Design the shaft that takes a flat motor's torque into the first planetary stage of a hip drive. We need 200 a year. All heights z are along its axis.

- Two 10 × 19 × 5 ball bearings, at z −41 to −36 and −26 to −21. The upper one needs a shoulder at z −21.
- Rotor hub, 10 mm bore, z −35 to −27, driven by a 3 × 3 × 8 key.
- Three 27-tooth planets, module 0.8, 20° pressure angle, centres 18 mm from the axis, faces at z −18.25 to −10.75. They run in a 72-tooth ring, and the stage must give 5:1.
- The next rotating part begins at z −10.
- The shaft is fitted from the motor's side through a 17 mm opening.
- An encoder magnet, 6 mm across and 3 mm long, sits on the low end with its face at z −44.5. Steel round it weakens its field.
- 1.7 N m peak, 1,200 rpm, greased teeth.

A 5:1 stage with a 72-tooth ring needs an 18-tooth sun, since 1 + 72/18 = 5. Its tips are 16 mm across and pass the 17 mm opening, so gear and shaft can be one piece with no joint between them.

The teeth run from z −18.8 to −10.3. They cover the planets' full width and stop 0.3 mm short of the next part. Below them a 12 mm collar gives the upper bearing its shoulder. It is smaller than the 12.4 mm tooth root, so the hob runs out freely.

The shaft is turned from 16MnCr5, hobbed and case-hardened for the teeth. The 10 mm journal is then ground 0.008 mm oversize to grip both bearings' inner rings. Torsion is slight: 1.7 N m on the 8.2 mm left at the keyseat gives about 16 MPa.

The magnet's seat is only 1 mm deep, so 2 mm of the magnet stands clear of the steel.

The part in build123d (millimetres):

```python
"""Sun shaft."""

from math import acos, cos, degrees, pi, radians, sin, tan
from build123d import *

MODULE = 0.8
SUN_TEETH = 18
PRESSURE_ANGLE, BACKLASH = 20, 0.06
STAGE_Z, STAGE_W = (-19, -4), 9  # floor of each stage's room, and its width
GEAR_TOP = STAGE_Z[1] + STAGE_W
CARRIER_Z = (STAGE_Z[0] + STAGE_W, STAGE_Z[1])
ROTOR_BEARING = (10, 19, 5)
ROTOR_BEARING_Z = (-26, -41)
HUB_Z = (-35, -27)
KEY = (3, 8)  # DIN 6885 A 3 x 3 x 8
SHAFT_END, MAGNET = -42.5, (6, 3)
EDGE = 0.4
GRIP = 0.004


def polar(radius, count, start=0):
    return [(radius * cos(radians(start + 360 * k / count)), radius * sin(radians(start + 360 * k / count))) for k in range(count)]


def rounds(spots, d, z0, z1, frame=Location()):
    """Cylinders from z0 to z1: posts, or holes when subtracted."""
    return [frame * Solid.make_cylinder(d / 2, abs(z1 - z0), Plane((x, y, min(z0, z1)))) for x, y in spots]


CENTRE = [(0, 0)]
Z = Vector(0, 0, 1)


def chamfered(profile):
    points = []
    for k, (r, z, *edge) in enumerate(profile):
        here = Vector(r, z)
        near = [here + (Vector(*profile[(k + step) % len(profile)][:2]) - here).normalized() * edge[0] for step in (-1, 1)] if edge else [here]
        points += [(p.X, p.Y) for p in near]
    return points


def turned(profile):
    with BuildPart(mode=Mode.PRIVATE) as blank:
        with BuildSketch(Plane.XZ):
            Polygon(*chamfered(profile), align=None)
        revolve(axis=Axis.Z)
    return blank.part


def gear_outline(teeth, z, internal=False):
    """Involute teeth, one of them on +x; for the ring, the room that its teeth leave."""
    pitch, angle = MODULE * teeth / 2, radians(PRESSURE_ANGLE)
    base = pitch * cos(angle)
    root, tip, thin = (pitch - MODULE, pitch + 1.25 * MODULE, -BACKLASH) if internal else (pitch - 1.25 * MODULE, pitch + MODULE, BACKLASH)
    foot = max(base, root)

    def flank(tooth, hand, r):
        roll = acos(base / max(r, base))
        half = (pi * MODULE / 2 - thin) / (2 * pitch) + tan(angle) - angle - tan(roll) + roll
        return polar(r, 1, 360 * tooth / teeth + hand * degrees(half))[0]

    edges, heights = [], (foot, (foot + pitch + tip) / 3, tip)
    for k in range(teeth):
        edges += [Edge.make_three_point_arc(*(flank(k, hand, r) for r in heights)) for hand in (-1, 1)]
        edges += [Edge.make_line(flank(k, hand, root), flank(k, hand, foot)) for hand in (-1, 1) if foot > root]
        edges += [Edge.make_line(flank(k, -1, tip), flank(k, 1, tip)), Edge.make_line(flank(k, 1, root), flank(k + 1, -1, root))]
    return Pos(0, 0, z) * Face(Wire.combine(edges)[0])


SHAFT_R = ROTOR_BEARING[0] / 2
FRONT_SEAT, REAR_SEAT = ((z, z + ROTOR_BEARING[2]) for z in ROTOR_BEARING_Z)
SUN_Z = ((STAGE_Z[0] + 0.2, CARRIER_Z[0] - 0.3), (STAGE_Z[1], GEAR_TOP - 0.3))  # the teeth of each sun
SUN_COLLAR_R = 6
MAGNET_SEAT = SHAFT_END + 1
JOURNAL_R = SHAFT_R + GRIP
KEYSEAT = 1.8

low, top = SUN_Z[0]
with BuildPart() as shaft:
    add(turned([(0, SHAFT_END), (JOURNAL_R, SHAFT_END, EDGE), (JOURNAL_R, FRONT_SEAT[1]), (SUN_COLLAR_R, FRONT_SEAT[1]), (SUN_COLLAR_R, low), (0, low)]))
    extrude(gear_outline(SUN_TEETH, low), top - low, dir=Z)
    add(rounds(CENTRE, MAGNET[0] + 0.1, SHAFT_END, MAGNET_SEAT), mode=Mode.SUBTRACT)
    with BuildSketch(Plane.YZ.offset(SHAFT_R - KEYSEAT)):
        with Locations((0, sum(HUB_Z) / 2)):
            SlotOverall(KEY[1], KEY[0], rotation=90)
    extrude(amount=KEY[0], mode=Mode.SUBTRACT)

result = shaft.part
```
